We need the metal shell of a motor's power receptacle: the cable plug screws onto it, and it screws into a cast elbow.

Datum z = 0 is the shoulder inside the elbow where the shell bottoms; z points out toward the plug.

- Elbow: M20 x 0.75 internal thread from z = 1.3 to 6.6, mouth at z = 8.2. An O-ring of 20 mm bore and 2 mm cord seals against the mouth and wants a fifth of squeeze.
- Plug: a nut with M23 x 1 internal thread, which screws onto the shell's outside.
- Contact insert, pushed in from the plug side: 16.7 mm across up to z = 11.5, where it seats on a step, then a cup widening to 19.7 mm at its end, z = 25.3. Its latches hook behind the shell's inner end at z = 0.

The shell is part of the earth path. It sees splashes, oil and repeated plugging. Yearly need: 15,000.

Turned from bar, most of this piece would end as chips, because it is a thin tube. Die-cast zinc gives the stepped bore as cast, with its draft. The outside and both ends are turned, from 0.3 mm of stock, and the outside is threaded. Nickel plating stands up to plugging and keeps the earth contact sound.

The tail carries M20 x 0.75 and bottoms on the elbow's shoulder. The sealing shoulder is at z = 9.8, so the gap to the elbow's mouth is 1.6 mm and squeezes the 2 mm cord by a fifth, however hard the shell is tightened. The tail thread stops two pitches short of that shoulder, leaving the O-ring a plain surface. Thread-locking adhesive on the tail keeps the shell from turning out with the plug's nut; the end face stays free of it, for the earth contact.

M23 x 1 follows up to z = 19.6. Ahead of it a plain nose of 21.6 mm, just under the thread's root, guides the plug's nut on straight. The bore steps from about 17 to 19.4 mm at z = 11.5 to seat the insert. The shell ends at z = 25.5, just past the insert's rim, with about 0.9 mm of wall.

CAD program (CadQuery, mm):

```python
"""Threaded shell."""

import cadquery as cq

SHELL_STOCK = 0.3
SHELL_SEAT_D = 20
SHELL_BORE_D = 17
SHELL_STEP_Z = 11.5
SHELL_L = 25.5
SHELL_SHOULDER_Z = 9.8
SHELL_THREAD_Z = 19.6
THREAD_D = 23
NOSE_D = 21.6
NOSE_BORE_D = 19.6


def inside(contour):
    """The solid of revolution about Z between a contour (r, z) and the axis."""
    return (
        cq.Workplane("XZ")
        .polyline([(0, contour[0][1]), *contour, (0, contour[-1][1])])
        .close()
        .revolve(360, (0, 0, 0), (0, 1, 0))
    )


SHELL_SEAT_R = SHELL_SEAT_D / 2
SHELL_NOSE_CONTOUR = [(NOSE_D / 2 - 0.3, SHELL_L), (NOSE_D / 2, SHELL_L - 0.3), (NOSE_D / 2, SHELL_THREAD_Z + 0.7),
                      (THREAD_D / 2, SHELL_THREAD_Z), (THREAD_D / 2, SHELL_SHOULDER_Z + 0.5)]
SHELL_TAIL_CONTOUR = [(SHELL_SEAT_R - 0.4, 0), (SHELL_SEAT_R, 0.4), (SHELL_SEAT_R, SHELL_SHOULDER_Z),
                      (THREAD_D / 2 - 0.2, SHELL_SHOULDER_Z), (THREAD_D / 2, SHELL_SHOULDER_Z + 0.5)]

# The cast bore: two drafted lengths that meet at the step
stock, bore, nose = SHELL_STOCK, SHELL_BORE_D / 2, NOSE_BORE_D / 2
cast_bore = inside([(bore - 0.1, -stock), (bore + 0.15, SHELL_STEP_Z),
                    (nose - 0.1, SHELL_STEP_Z), (nose + 0.15, SHELL_L + stock)])

shell = inside([*SHELL_TAIL_CONTOUR, *reversed(SHELL_NOSE_CONTOUR[:-1])]).cut(cast_bore)

result = shell
```
